Between the tilt swivel and the nozzle of an outdoor water cannon, 20 L/s must turn through 90° in a duct that also carries the nozzle; 300 are needed a year. Both neighbours are stainless weld ends, 76.1 mm outside and 70.3 mm bore: one lies on the tilt axis, the other faces along the jet, 156 mm from that axis and in the same plane. The jet's line may lie at most 110 mm from the first weld end, since this offset loads the pan drive, and the duct must stand 12 bar and a recoil of 1,530 N along the jet.

Bending one 304 tube gives the turn and the straight run to the nozzle with only two welds. A bought elbow with a separate straight pipe would need three.

The centreline radius is 95 mm, after a 4 mm straight, which puts the jet 99 mm from the first weld. The outside stretches by 38 / 95 = 40%, so the tube is bent over a mandrel. Its wall starts at 3.6 mm and thins to about 3.6 × 95 / 133 = 2.6 mm on the outside.

Recoil gives 1,530 × 0.099 = 151 N m at the first weld, about 13 MPa in the neighbour's 2.9 mm wall. A 61 mm straight reaches the nozzle's weld end. The thicker wall leaves a 0.7 mm step in the bore at each joint, which I accept.

The part in CadQuery (millimetres):

```python
"""Outlet bend."""

import cadquery as cq

TUBE = 76.1
BEND_WALL = 3.6
OUTLET_LEAD, OUTLET_R, OUTLET_REACH = 4, 95, 182  # first straight, bend, tilt axis to the nozzle's joint face, which lies COUPLING_L beyond the second weld end
COUPLING_L = 26
OUTLET_TAIL = OUTLET_REACH - COUPLING_L - OUTLET_R

middle = (
    cq.Workplane("XY")
    .moveTo(0, 0)
    .lineTo(0, -OUTLET_LEAD)
    .tangentArcPoint((OUTLET_R, -OUTLET_R), relative=True)
    .line(OUTLET_TAIL, 0)
)

bend = (
    cq.Workplane("XZ")
    .circle(TUBE / 2)
    .circle(TUBE / 2 - BEND_WALL)
    .sweep(middle)
)

result = bend
```
